Wipe the floor behind a small robot vacuum. The cloth hangs under a plastic plate that is bounded by a 130 mm radius about the robot's centre and by a straight front edge 66 mm behind that centre, with corners of 8 mm. The plate's underside runs 3.5 mm above the floor and presses down with little more than 1 N.

Two strips of hook tape, 60 x 20 mm, are stuck under the plate, centred 38 mm to each side and 83 mm behind the centre. The owner wets the cloth, puts it on, and later peels it off to wash it. The plate's hard edge should not be the first thing to meet a rug. One comes with each robot, 50,000 a year.

With so little pressure the cloth has to work by its pile, so I take microfibre, 4 mm thick. That is 0.5 mm more than the room under the plate, and the pile stays in touch with the floor over small hollows.

The outline follows the plate but is 2 mm larger all round: 132 mm in radius, with its front edge 64 mm behind the centre. This makes a piece of 216 x 68 mm, whose soft border meets a rug before the plastic does. The corners have a 9 mm radius.

It is cut from the roll on a steel-rule die, and loop pieces are sewn on to meet the two tapes. I leave out a hem, which would stand thicker than the pile and lift it off the floor along the edge. The price is that the cut edge may fray, so it needs a washing test.

The model, in CadQuery:

```python
"""Mop cloth."""

import math

import cadquery as cq

MOP_R = 130
MOP_Y = 66
CLOTH_T = 4

r = MOP_R + 2
y = MOP_Y - 2
x = math.sqrt(r**2 - y**2)

cloth = (
    cq.Workplane("XY")
    .moveTo(-x, y)
    .threePointArc((0, r), (x, y))
    .close()
    .extrude(CLOTH_T)
    .edges("|Z")
    .fillet(9)
)

result = cloth
```
